We need a vertical bar that divides the rear of a guarded tower into a glazed bay on the right and an open bay on the left. Ten a year, for use indoors.

Heights are from its lower end.
- It stands between two horizontal rails, 2,115 mm apart, each with a clearance hole for M8 on the bar's axis.
- Right: two panes 5 mm thick, in a rubber edging that fills a 10 mm slot, standing 12 mm deep in the bar, with a 45 mm square rail between them, centred at 1,057.5 mm. The rail has an M8 thread in its end.
- Left: a 2 mm sheet that holds a light curtain, with M5 screws up its whole height.
- Rear: an emergency stop box at 1,005 mm, on two M5 screws 80 mm apart.
- Front: a sensor at about 545 mm, to be adjusted in height.

The load is small: half of a 5.3 kg pane, the curtain at 1.2 kg, and a hand that hits the stop button.

Each of the four faces holds something different, and the sensor must slide. A 45 mm section with a T-slot in every face does all of it, so I cut our 6063-T6 profile to 2,115 mm. With some 26 N from the pane, strength doesn't decide the section.

Both end cores are tapped M8 for the top and bottom rails. The right slot takes the panes, and the other three take M5 slot nuts for curtain sheet, stop box and sensor, so none of these needs a hole.

The only cross hole is for the middle rail, at 1,057.5 mm. Its screw goes in from the open bay: 14.5 mm wide for the first 8 mm to let the head through the slot, then 9 mm right through. The head bears on the core and stays below the face, so the curtain's sheet lies flat over it.

CAD program (CadQuery, mm):

```python
"""Rear mullion."""

import cadquery as cq

CELL, HALF = 45, 22.5
SLOT, SLOT_ROOM, LIP = 10, 20, 3
CORE, CORE_BORE, WEB = 16.5, 6.8, 1.2
SKIN, CORNER = 1.5, 3
KEY_HOLE, KEY_HOLE_DEPTH, END_THREAD = 14.5, 8, 24
TOP = 2400
BASE_Z = 127.5
BASE_TOP = BASE_Z + HALF
BAY_FOOT, BAY_TOP = BASE_TOP + CELL, TOP - 2 * CELL
BAY_MIDDLE = (BAY_FOOT + BAY_TOP) / 2
TAP, CLEAR = 8, 9

length = BAY_TOP - BAY_FOOT
room, core = SLOT_ROOM / 2, CORE / 2

slot = [
    (SLOT / 2, HALF + 1),
    (SLOT / 2, HALF - LIP),
    (room, HALF - LIP),
    (room, room + WEB),
    (core - WEB, core),
]
inner, outer = room + SKIN, HALF - SKIN
void = [
    (inner, inner),
    (outer, inner),
    (outer, outer - WEB),
    (outer - WEB, outer),
    (inner, outer),
]

slot_room = (
    cq.Workplane("XY")
    .polyline([(-u, v) for u, v in slot] + slot[::-1])
    .close()
    .extrude(length)
)
corner_room = cq.Workplane("XY").polyline(void).close().extrude(length)

part = cq.Workplane("XY").rect(CELL, CELL).extrude(length).edges("|Z").fillet(CORNER)
for quarter in range(4):
    for space in (slot_room, corner_room):
        part = part.cut(space.rotate((0, 0, 0), (0, 0, 1), 90 * quarter))

# core bore, tapped M8 at both ends
part = part.faces(">Z").workplane(origin=(0, 0, 0)).hole(CORE_BORE)
for end in ("<Z", ">Z"):
    part = part.faces(end).workplane(origin=(0, 0, 0)).hole(TAP, END_THREAD)

# screw across the profile, with a key hole for its head
bolt_plane = cq.Workplane("YZ", origin=(-HALF, 0, BAY_MIDDLE - BAY_FOOT))
part = part.cut(bolt_plane.circle(KEY_HOLE / 2).extrude(KEY_HOLE_DEPTH))
part = part.cut(bolt_plane.circle(CLEAR / 2).extrude(CELL))

result = part
```
